A thermal overload trip needs a series element that warms a bimetal by about 70 K at 400 A, in 40 °C air, for roughly 8.5 W a pole. Take as datum the terminal-side face of the load conductor's upright, and the front face of the strap that carries the current on: the upright is 4.76 mm thick, flat from 11 to 20.9 mm ahead of the strap, and the strap starts 16.5 mm beyond the datum, with room for a foot up to 28.5 mm. The bimetal stands on a face 14.9 mm beyond the datum and must be free from 20.9 mm forward; a 3.04 mm steel yoke, 23.4 mm wide between its legs, backs the same spot, and two 3 mm rivets 7.8 mm apart, 13.2 mm ahead of the strap, clamp all three, while a moulded wall leaves 5.7 mm on the terminal side of the upright; 180,000 a year.

Brass suits a part that must make heat in a short length. The strip, drawn in C260, is 20 × 3.04 mm, and its current path is about 52 mm, counting half of each lap and the narrowing at the rivet holes. That gives 0.062 Ω·mm²/m × 0.052 m / 60.8 mm² = 53 µΩ, and 400² × 53 µΩ = 8.5 W. Copper of the same size would give little more than a quarter of that. These are values at 20 °C. At the working 110 °C the brass resists about 13% more, 0.0704 Ω·mm²/m, which makes 60 µΩ and 9.6 W. That is 13% above the 8.5 W sought, and warms the bimetal by nearer 80 K than 70. Its calibration screw can take up the extra travel but not the heat, so the strip must change to low brass, C240. That has about 0.054 Ω·mm²/m at 20 °C and 0.062 at 110 °C, which in the same shape makes 53 µΩ and 8.5 W when hot.

Three bends in a progressive die make the shape. One leg laps the upright by 9.9 mm on its terminal side, the strip arches over the top, and a second leg runs down to a foot with about 10 mm of flat on the strap. Both laps are long enough to braze. The second leg carries the bimetal and yoke on two 3.1 mm holes. Its upper bend starts 20.9 mm ahead of the strap and curves away from the bimetal, which fixes where the bimetal's free length begins. At 20 mm wide, the strip clears the yoke's legs by 1.7 mm a side.

The model, in OpenSCAD:

```openscad
// Heater. In brass C260, about 53 micro-ohm at 20 °C and 60 at 110 °C: 9.6 W at 400 A when hot.
// It must change to C240, for 8.5 W.
// y runs from the terminal toward the strap and z forward. The brief's datum faces lie at
// y = 36.5 (the upright's terminal side) and z = 11.76 (the strap's front).

$fn = 96;

SIDES = [-1, 1];
FLOOR = 7;
BAR_T = 4.76;
BAR_R = 4;
PAD = 14;
UPRIGHT = 36.5;
HEATER_W = 20;
HEATER_R = 2.5;
HEATER_FACE = 51.4;
HEATER_TOP = 38.2;
HEATER_END = 64;
HEATER_RIVETS = [for (s = SIDES) [s * 3.9, 25]];
THICK = 3.04;
eps = 0.01;

UPRIGHT_SPAN = [PAD + BAR_T + BAR_R, HEATER_TOP - THICK - HEATER_R];  // where the heater laps it

outer = HEATER_R + THICK;
back = HEATER_FACE - THICK;
bed = FLOOR + BAR_T;
arch = HEATER_TOP - THICK;
side = [
    [UPRIGHT, UPRIGHT_SPAN[0]],
    [UPRIGHT, arch, HEATER_R],
    [back, arch, HEATER_R],
    [back, bed, outer],
    [HEATER_END, bed],
    [HEATER_END, bed + THICK],
    [HEATER_FACE, bed + THICK, HEATER_R],
    [HEATER_FACE, HEATER_TOP, outer],
    [UPRIGHT - THICK, HEATER_TOP, outer],
    [UPRIGHT - THICK, UPRIGHT_SPAN[0]]
];

function xy(c) = [c[0], c[1]];
function unit(v) = v / norm(v);

// The arc that rounds the square corner p, between its neighbours a and b.
function arc(a, p, b, r) =
    let (u = unit(a - p), v = unit(b - p), steps = $fn / 4)
    [for (i = [0:steps])
        let (t = 90 * i / steps)
        p + r * (u + v) - r * (v * cos(t) + u * sin(t))];

// A polygon of square corners, in which a third number rounds that corner.
module outline(corners) {
    n = len(corners);
    polygon([
        for (i = [0:n - 1])
            let (c = corners[i])
            each len(c) == 3
                ? arc(xy(corners[(i + n - 1) % n]), xy(c), xy(corners[(i + 1) % n]), c[2])
                : [c]
    ]);
}

module heater() {
    difference() {
        rotate([90, 0, 90])
            linear_extrude(HEATER_W, center = true)
                outline(side);
        for (place = HEATER_RIVETS)
            translate([place[0], HEATER_FACE + eps, place[1]])
                rotate([90, 0, 0])
                    cylinder(r = 1.55, h = THICK + 2 * eps);
    }
}

heater();
```
